Behind the front cover of a cleaning robot, a signal light needs a part that holds lens and LED board together and keeps stray light in. Datum: x from the centreline, z from the floor.

The acrylic lens fills an opening in the 3 mm ABS cover, its back level with the cover's inner face. Its outline, mirrored about x 0, is (82, 382), (119, 431), (220, 443), (220, 416), (198, 396), (145, 390), (101, 339).

The LED board is 1.6 mm thick, with 3.2 mm holes at (±50, 336), (±50, 385) and (±190, 442.5). Its LEDs need at least 6 mm to the lens to blend.

The cover's inner face is flat out to x ±226. On the left, a charge box's flange fills x 152 to 224 up to z 378. No load beyond the light's own weight. We build 200 a year.

Everything here is a flat outline of constant depth, so I cut the frame from 8 mm ABS sheet. ABS bonds well to the ABS cover, and white sheet reflects the light forward.

The opening is 3 mm smaller than the lens all round, which gives a ledge to glue the lens on. Outside the lens the frame reaches 9 mm further, for its bond to the cover. That keeps it clear of the charge box. At the ends it is cut off at x ±225, where the cover's flat face stops.

The 8 mm depth sets the LED distance, above the 6 mm asked. It also suits the board's fixing: a 2.9 × 8 tapping screw passes 1.6 mm of board and bites 6.4 mm, so its tip never reaches the cover or lens. The six 2.3 mm pilot holes sit near the middle of the 12 mm band.

CAD program (build123d, mm):

```python
"""Light frame."""

from build123d import *

X, Y, Z = Vector(1, 0, 0), Vector(0, 1, 0), Vector(0, 0, 1)
UNDER = (Align.CENTER, Align.CENTER, Align.MAX)
WALL = 3
FACE = (230, 0)
CREASE = 477
LIGHT = [(82, 382), (119, 431), (220, 443), (220, 416), (198, 396), (145, 390), (101, 339)]
LIGHT_DEPTH = 8


def at(point, out=Z, across=None):
    """A place whose z axis points along out."""
    out = Vector(out).normalized()
    across = Vector(across or (Y if abs(out.X) > 0.9 else X))
    return Plane(Vector(point), across - out * across.dot(out), out).location


def out_of(place):
    return Plane(place).z_dir


def flipped(v):
    return Vector(-v.X, v.Y, v.Z)


def paired(*places):
    """The places on the left side, then their twins on the right."""
    return [*places, *(at(flipped(p.position), flipped(out_of(p)), flipped(Plane(p).x_dir)) for p in places)]


def symmetric(half):
    return [*half, *((-x, y) for x, y in reversed(half) if x)]


def drill(places, d, depth=16):
    """Holes that go in against each place's z axis."""
    with Locations(*(p * Pos(0, 0, 0.5) for p in places)):
        Cylinder(d / 2, depth + 0.5, align=UNDER, mode=Mode.SUBTRACT)


def outline(points, plane=Plane.XY, radius=0, grow=0):
    """A sketch of a polygon, grown by an offset and with rounded corners."""
    turning = sum(a[0] * b[1] - b[0] * a[1] for a, b in zip(points, [*points[1:], points[0]]))
    with BuildSketch(plane) as sketch:
        Polygon(*(points if turning > 0 else points[::-1]), align=None)
        if grow:
            offset(amount=grow, kind=Kind.INTERSECTION)
        if radius:
            fillet(sketch.vertices(), radius)
    return sketch.sketch


LIGHT_SCREWS = paired(*(at((x, WALL + LIGHT_DEPTH + 1.6, z), Y) for x, z in ((50, 336), (50, 385), (190, 442.5))))


def light_outline(grow, y=0, radius=3):
    return outline(symmetric(LIGHT), Plane.XZ.offset(-y), radius, grow)


def light_backing(y):
    """The outline that the light's frame and board share."""
    with BuildSketch(Plane.XZ.offset(-y)) as sketch:
        add(outline(symmetric(LIGHT), radius=3, grow=9))
        Rectangle(2 * FACE[0] - 10, 2 * CREASE, mode=Mode.INTERSECT)
    return sketch.sketch


with BuildPart() as p:
    extrude(light_backing(WALL + LIGHT_DEPTH), LIGHT_DEPTH)
    extrude(light_outline(-3), -20, mode=Mode.SUBTRACT)
    drill(LIGHT_SCREWS, 2.3)

result = p.part
```
